The clean-water tank of a floor scrubber is pulled out rearward by hand to be filled. It rides on two of these, one each side of a shallow keel under the tank.

Datum: the slide's centre on the floor plate, y forward. The tank's underside is 9 mm above the plate and reaches from y 86 to −82 when home; it travels 80 mm rearward. The keel is 3 mm deep and its flank runs 7.2 mm from the slide's centreline. The 3 mm floor plate has M3 threads at y ±62. Nothing may pass y −84.

Tank and water weigh about 120 N, shared by two slides; fully out, the weight sits near their rear ends. Drips and cleaning agents are normal. 4,000 a year.

A plain bar is enough. It is sawn from acetal strip, 12 × 9 mm, so it needs no tool, and polyethylene tanks slide on it wet without grease.

The height fills the 9 mm under the tank. The width leaves 1.2 mm to the keel's flank, so the same bar that carries the tank also steers it. At 164 mm it runs to y −82, level with the tank's rear edge, and still supports the tank's weight when it stands 80 mm out. Even 60 N on the last 20 mm is only 60 / (12 × 20) = 0.25 MPa.

Two M3 countersunk screws hold it. Their heads lie 0.24 mm below the surface, because a proud head would score the tank.

The model, in FreeCAD:

```python
"""Tank slide. Its length lies along x here, which is the brief's y, forward; z = 0 is the floor plate."""

import FreeCAD as App
import Part
from FreeCAD import Vector

SIDES = (1, -1)  # front and rear end
SLIDE_W = 12
TANK_SLIDE = (164, 9)
SLIDE_END = 20
SLIDE_HOLE = (3.4, 7.2)


def slide_strip(width, length, high):
    strip = Part.makeBox(length, width, high, Vector(-length / 2, -width / 2, 0))
    hole_r, sink_r = SLIDE_HOLE[0] / 2, SLIDE_HOLE[1] / 2
    for s in SIDES:
        x = s * (length / 2 - SLIDE_END)
        strip = strip.cut(Part.makeCylinder(hole_r, high, Vector(x, 0, 0)))
        # 90 degree countersink: as deep as its radius
        strip = strip.cut(Part.makeCone(sink_r, 0, sink_r, Vector(x, 0, high), Vector(0, 0, -1)))
    return strip


result = slide_strip(SLIDE_W, *TANK_SLIDE)
Part.show(result)
```
